An electric carrier has a formed plastic hull with a welded steel frame inside. Between the axles the hull's side wall must be tied to the frame's outer rail. This part bridges the gap.

- Rail: upright 6 mm plate of weldable steel. To one side of the bolt it has a window, whose upright edge runs 17 mm from the bolt's axis.
- Wall: 7 mm thick, leaning 1.2° from the rail. Along the bolt's line, its inner face is 15.4 mm from the rail.
- An M8 × 20 bolt comes in from outside, square to the wall, under a 2 mm sealing washer. Its hole in the wall is 14 mm wide, so the bolt may sit up to 3 mm off centre.
- Load: a share of the hull's upthrust when wading, up to 300 N.
- Water that creeps along the bolt must not reach the inside of the hull.
- 150 a year.

The load is small, so the gap and the soft wall settle the shape. I saw it from 30 mm round S355 bar, which welds to the rail and needs no turning.

At 30 mm across, the face leaves an 8 mm ring round the 14 mm hole, and still 5 mm on one side if the hole sits 3 mm off. The plastic is therefore clamped on a proper seat.

The face is square to the bolt, and the foot is mitred by 1.2°. The lean is taken up at the weld, and the wall isn't bent when the bolt is tightened. The length on the axis is 15.4 mm.

An M8 thread runs right through. The bolt has 20 − 2 − 7 = 11 mm left to engage, about 1.4 diameters, and doesn't bottom. Once the foot is welded all round, the rail closes the far end of the thread. Beside the window the rail leaves only 2 mm for the weld, so its leg is 2 mm; at 300 N that sees less than 10 N/mm².

The closed thread alone doesn't keep the hull dry. Water that gets past the washer fills the 14 mm hole, and from there it can creep between the boss's bare face and the wall into the hull. So the hole is packed round the bolt with non-setting butyl sealant. The room there is π/4 × (14² − 8²) × 7 = 726 mm³, and about 800 mm³ of butyl is wound round the bolt under the washer before it goes in. As the bolt is tightened, the washer squeezes the butyl against the boss. It stays soft, and so keeps its hold when the plastic shifts on the steel with heat.

The model, in build123d:

```python
"""Wall boss."""

import math
from functools import cache
from build123d import *

def sin(degrees):
    return math.sin(math.radians(degrees))


def cos(degrees):
    return math.cos(math.radians(degrees))


def tan(degrees):
    return math.tan(math.radians(degrees))


TYRE_R = 305
AXLE_RISE = 16
TUB_T, DRAFT = 7, 1.2
TUB_FULL = TUB_T + 0.06  # what is clamped to the formed wall sits on its full thickness
TUB_WAIST = TYRE_R + AXLE_RISE / 2  # the height at which its half width holds
WALL_BOLT_Z = 333
WALL_BOSS_D = 30
GASKET_GAP = 5
RING_T = 10
SPIGOT_L = 2 * GASKET_GAP + TUB_T + RING_T
OUTER_RAIL = GASKET_GAP - SPIGOT_L
HANGING = (Align.CENTER, Align.CENTER, Align.MAX)
WALL_BOSS_L = (WALL_BOLT_Z - TUB_WAIST) * tan(DRAFT) - TUB_FULL - OUTER_RAIL


@cache
def make_wall_boss():
    """The tub's wall is bolted to its face between two axles. Its foot is mitred to the draft, and welded to the outer rail, which closes its thread. Drawn with its face at z = 0, the bolt along z, and the hull's up on +x, where the boss is longest."""
    with BuildPart() as boss:
        Cylinder(WALL_BOSS_D / 2, 2 * WALL_BOSS_L, align=HANGING)
        split(bisect_by=Plane((0, 0, -WALL_BOSS_L), z_dir=(sin(DRAFT), 0, cos(DRAFT))))
        Hole(8 / 2)  # for M8; butyl round the bolt fills the wider hole in the wall, and keeps water off the boss's face
    return boss.part


result = make_wall_boss()
```
